- The driven half of a centrifugal clutch: two lined shoes swing out and rub inside it.
- Datum: shaft axis, and the hub's shoulder against which the part sits. Distances run from there toward the engine.
- Hub: spigot 15.9 mm across and 1.5 mm long, shoulder 24 mm across; joined for good.
- Linings: radius 38 mm at rest, lying from 9.7 to 21.3 mm. They should touch after about 1 mm of travel.
- Shoe bolt heads: from 4.0 mm on, out to radius 33.5 mm.
- Flywheel: outside a radius of 34.5 mm, its nearest point is at 26.5 mm.
- Fixed housing outside: radius 41.6 mm.
- Torque 1.84 N m in work and 6 N m when slipping; 6,500 rpm; hot from friction.
- 60,000 a year.

A plain cup meets this, drawn from 1.5 mm DC01 and then pierced. It needs a blank of about 116 mm for a mean diameter of 79.5 mm, a ratio of 1.46, which one draw manages. The steel also welds to the hub.

The bore is 78 mm, so the linings have their 1 mm of travel. The outside is 81 mm, which leaves about 1 mm to the housing.

The cup is 23.5 mm deep overall. Its rim stands 2.2 mm past the linings and 3 mm short of the flywheel. The inside corner radius of 4 mm ends 5.5 mm from the shoulder, so the linings, which start at 9.7 mm, rub only on straight wall.

The floor leaves 2.5 mm to the bolt heads. A 16 mm hole fits the hub's spigot with 0.1 mm of play, which centres the cup for welding.

The model, in CadQuery:

```python
"""Clutch drum. z = 0 is the inside of the floor; the hub's shoulder is at z = 1.5, and the engine lies toward -Z."""

import cadquery as cq

DRUM_R, DRUM_T, DRUM_DEPTH, DRUM_HOLE = 39, 1.5, 22, 16
DRUM_CORNER = 4

inside = (
    cq.Workplane("XY", origin=(0, 0, -DRUM_DEPTH))
    .circle(DRUM_R)
    .extrude(DRUM_DEPTH)
    .faces(">Z")
    .edges()
    .fillet(DRUM_CORNER)
)

result = (
    cq.Workplane("XY", origin=(0, 0, -DRUM_DEPTH))
    .circle(DRUM_R + DRUM_T)
    .extrude(DRUM_DEPTH + DRUM_T)
    .faces(">Z")
    .edges()
    .fillet(DRUM_CORNER + DRUM_T)
    .cut(inside)
    .faces(">Z")
    .workplane(origin=(0, 0, DRUM_T))
    .hole(DRUM_HOLE)
)
```
